- Fixed head of a picker's claw; three fingers pivot in it.
- Datum: the pole's front end, distances ahead of it.
- Pole: 24 mm tube with two 2.3 mm holes at -19 mm, 45 degrees either side of finger 1. Inside it, keep 6 mm round the axis free.
- A loose flange, 23.6 mm across and 2 mm thick, is trapped against the pole's end.
- A 5 mm stem slides through on the axis; its 7 mm boss reaches +8 mm.
- Fingers: 4.4 mm thick, at 120 degrees, on 4 mm rivets with 10 mm shoulders, at +85 mm and 52 mm from the axis.
- A moving spider of 32 mm radius comes back to +55 mm, the nut behind it to +49 mm.
- Loads per pivot: 53 N back with 17 N outward, or 80 N back with about 40 N inward. On the whole: 200 N pull, 3 N m twist.
- Rain. 50,000 a year.

Three arms on a socket, in one PA6-GF30 moulding drawn along the pole's axis. Each arm leans out by 24 degrees and is a channel open inward, 12 mm deep and 9.8 mm wide with a 3 mm back. So it needs no slide and still resists bending; 53 N back with 17 N outward put 37 N across it, 80 mm from its root, where the estimate is 15 MPa, or 21 MPa with the twist. At the rivet the channel is 4.7 mm wide, 0.3 mm over the finger.

The sprue sits in the middle of the nose and fills the arms alike. Drilling it out to 5.8 mm makes the stem's guide.

The socket takes 30 mm of tube and the flange. It is drafted, so four straight ribs grip the tube. Two ST2.9 x 6.5 screws on flats lock it; their tips stop 7.8 mm from the axis, where 9.5 mm screws would reach 4.8. They bite in only about 2 mm of nylon, which is the trade-off.

CAD program (FreeCAD, mm):

```python
"""Yoke, from the mouth of its socket: z runs forward, the pole's front end is at z = 30, and finger 1 lies toward +x."""

import FreeCAD as App
import Part
from FreeCAD import Vector
from math import cos, hypot, radians, sin, tan

DRAFT, WALL = 0.6, 3  # of the mouldings
POLE_D = 24
SOCKET_D = 29.6
SOCKET_FIT, SOCKET_BORE = POLE_D - 0.2, POLE_D + 0.3  # over and between the ribs that grip the stock 24 mm tube
CRUSH_R, CRUSH_ANGLE, LEAD_IN = 1, 45, 2
RIVET_HOLE = 4.2
FORK_W = 9.8
LEVER_W = 13.4
PILOT = 2.3
SCREW_HEAD_D = 5.5
FINGERS = 3
YOKE_L, YOKE_PARTING, NOSE_D = 44, 24, 26
MOUTH_D, MOUTH_L = 28.2, 7
YOKE_DEPTH, GUIDE_D = 30, 5.8
YOKE_SCREW_Z, YOKE_SEAT = 11, 14.3  # two screws through ribs on finger 1's side, their heads on flats
KNUCKLE_R, KNUCKLE_Z = 52, 115  # the fingers' pivots
ARM_ANGLE, ARM_DEPTH, ARM_ROUND = 24, 12, 2.5
ARM_L, ARM_TIP, FORK_DEPTH = 95, 5, 8.5  # behind and past the rivet; the open fork behind it
ARM_FOOT, KNEE_R = (12.5, 18.5), 8  # the arm's back turns in to the socket
FORK_GAP = 4.7  # at the rivets of yoke and spider
ROOT_BLEND, CROTCH_R = 2, 4
STEM_D = 5
CUP_FLANGE = 2

ORIGIN, Y_AXIS, Z_AXIS = Vector(0, 0, 0), Vector(0, 1, 0), Vector(0, 0, 1)


def wedge(width, at, draft):
    """A drafted slab across y: so wide at z = at, and wider toward +z for a positive draft."""
    reach = 130
    near, far = (width / 2 + way * reach * tan(radians(draft)) for way in (-1, 1))
    outline = [(-near, at - reach), (near, at - reach), (far, at + reach), (-far, at + reach), (-near, at - reach)]
    face = Part.Face(Part.makePolygon([Vector(-reach, y, z) for y, z in outline]))
    return face.extrude(Vector(2 * reach, 0, 0))


def cone(bottom_r, top_r, height):
    """A cone that stands on z = 0."""
    return Part.makeCone(bottom_r, top_r, height)


def rounded(points, rounds):
    """A polygon in the XZ plane with a radius at each of the given corners; the first corner stays sharp."""
    radii = dict(rounds)
    corners = [Vector(x, 0, z) for x, z in points]
    edges, start = [], corners[0]
    for i in range(1, len(corners)):
        corner = corners[i]
        radius = radii.get(points[i])
        if radius is None:
            edges.append(Part.LineSegment(start, corner).toShape())
            start = corner
            continue
        back = (corners[i - 1] - corner).normalize()
        ahead = (corners[(i + 1) % len(corners)] - corner).normalize()
        angle = back.getAngle(ahead) / 2
        first = corner + back * (radius / tan(angle))
        middle = corner + (back + ahead).normalize() * (radius / sin(angle) - radius)
        last = corner + ahead * (radius / tan(angle))
        edges.append(Part.LineSegment(start, first).toShape())
        edges.append(Part.Arc(first, middle, last).toShape())
        start = last
    edges.append(Part.LineSegment(start, corners[0]).toShape())
    return Part.Face(Part.Wire(edges))


def around(part, angle):
    """The part turned about the yoke's axis."""
    return part.rotated(ORIGIN, Z_AXIS, angle)


def tube_seat(depth):
    """A drafted socket from its mouth at z = 0, less four straight crush ribs that grip the tube."""
    mouth = SOCKET_BORE / 2 + depth * tan(radians(DRAFT))
    rib = Part.makeCylinder(CRUSH_R, depth, Vector(SOCKET_FIT / 2 + CRUSH_R, 0, 0))
    seat = cone(mouth, SOCKET_BORE / 2, depth)
    for i in range(4):
        seat = seat.cut(around(rib, i * 90))
    seat = seat.fuse(cone(mouth + 0.1, SOCKET_FIT / 2 - 0.1, LEAD_IN)).removeSplitter()
    return around(seat, CRUSH_ANGLE)


def tapered_hollow(outline, slab):
    """A core with this side view, as thick as the slab."""
    face = Part.Face(Part.makePolygon([Vector(x, -LEVER_W, z) for x, z in [*outline, outline[0]]]))
    return face.extrude(Vector(0, 2 * LEVER_W, 0)).common(slab)


def slant(r, z, angle, out, along):
    """A point of an arm that leans out by angle through its rivet at r, z."""
    s, c = sin(radians(angle)), cos(radians(angle))
    return r + out * c + along * s, z - out * s + along * c


def arm_point(out, along):
    return slant(KNUCKLE_R, KNUCKLE_Z, ARM_ANGLE, out, along)


def fork_gap(outline, rivet_z):
    """The channel of an arm, open toward the claw."""
    return tapered_hollow(outline, wedge(FORK_GAP, rivet_z, DRAFT))


def arm_gap():
    floor = ARM_DEPTH / 2 - WALL
    knee, eye = arm_point(floor, 1 - ARM_L), arm_point(floor, -FORK_DEPTH)
    inner, outer, front = SOCKET_D / 2 - 0.3, KNUCKLE_R + ARM_DEPTH, KNUCKLE_Z + 2 * ARM_DEPTH
    return fork_gap([(inner, knee[1] - 2), knee, eye, (outer, eye[1]), (outer, front), (inner - 2, front)], KNUCKLE_Z)


def yoke_bore():
    """The seat of tube and loose flange, and the room for the stem's boss."""
    depth = YOKE_DEPTH + CUP_FLANGE
    room = cone(POLE_D / 2 - 1.5, POLE_D / 2 - 2.3, YOKE_L - WALL - depth).translated(Vector(0, 0, depth))
    return tube_seat(depth).fuse(room)


drilled = True

half, outer = ARM_DEPTH / 2, SOCKET_D / 2
slab, gap, bore = wedge(FORK_W, KNUCKLE_Z, -DRAFT), arm_gap(), yoke_bore()
knee, tip = arm_point(half, -ARM_L), arm_point(-half, ARM_TIP)
crotch = (KNUCKLE_R - half / cos(radians(ARM_ANGLE)) - (KNUCKLE_Z - YOKE_L) * tan(radians(ARM_ANGLE)), YOKE_L)

side = rounded(
    [(0, 0), (MOUTH_D / 2, 0), (outer - 0.2, MOUTH_L), (outer, YOKE_PARTING), (NOSE_D / 2, YOKE_L), (0, YOKE_L)],
    [((outer - 0.2, MOUTH_L), 30), ((outer, YOKE_PARTING), 30)],
)
socket = side.revolve(ORIGIN, Z_AXIS, 360)

side = rounded(
    [ARM_FOOT, knee, arm_point(half, ARM_TIP), tip, crotch, (STEM_D, YOKE_L), (STEM_D, ARM_FOOT[1])],
    [(knee, KNEE_R), (tip, ARM_TIP - 1), (crotch, CROTCH_R)],
)
arm = side.translated(Vector(0, -FORK_W, 0)).extrude(Vector(0, 2 * FORK_W, 0)).common(slab)
# the two long edges of the arm's back
arm = arm.makeFillet(ARM_ROUND, sorted(arm.Edges, key=lambda e: e.Length)[-2:])
if drilled:
    arm = arm.cut(Part.makeCylinder(RIVET_HOLE / 2, 2 * FORK_W, Vector(KNUCKLE_R, -FORK_W, KNUCKLE_Z), Y_AXIS))

finger_angles = [i * 360 / FINGERS for i in range(FINGERS)]
yoke = around(socket, 180)
for angle in finger_angles:
    yoke = yoke.fuse(around(arm, angle)).removeSplitter()


def is_root(edge):
    """Whether the edge is part of the curve where an arm meets the socket's side."""
    at = edge.CenterOfMass
    return not isinstance(edge.Curve, (Part.Line, Part.Circle)) and at.z < YOKE_L - 1 and hypot(at.x, at.y) < outer


yoke = yoke.makeFillet(ROOT_BLEND, [edge for edge in yoke.Edges if is_root(edge)])
for angle in finger_angles:
    yoke = yoke.cut(around(gap, angle))

flat = (
    Part.makeBox(2 * YOKE_SCREW_Z, 2 * SCREW_HEAD_D, WALL, Vector(-SCREW_HEAD_D / 2 - 0.5, -SCREW_HEAD_D, 0))
    .rotated(ORIGIN, Y_AXIS, 90 + DRAFT)
    .translated(Vector(YOKE_SEAT, 0, YOKE_SCREW_Z))
)
pilot = Part.makeCylinder(PILOT / 2, 4 * WALL, Vector(YOKE_SEAT - 2 * WALL, 0, YOKE_SCREW_Z), Vector(1, 0, 0))
for way in (1, -1):
    yoke = yoke.cut(around(flat, way * CRUSH_ANGLE))
    if drilled:
        yoke = yoke.cut(around(pilot, way * CRUSH_ANGLE))

yoke = yoke.cut(bore)
if drilled:
    yoke = yoke.cut(Part.makeCylinder(GUIDE_D / 2, YOKE_L))

result = yoke
Part.show(result)
```
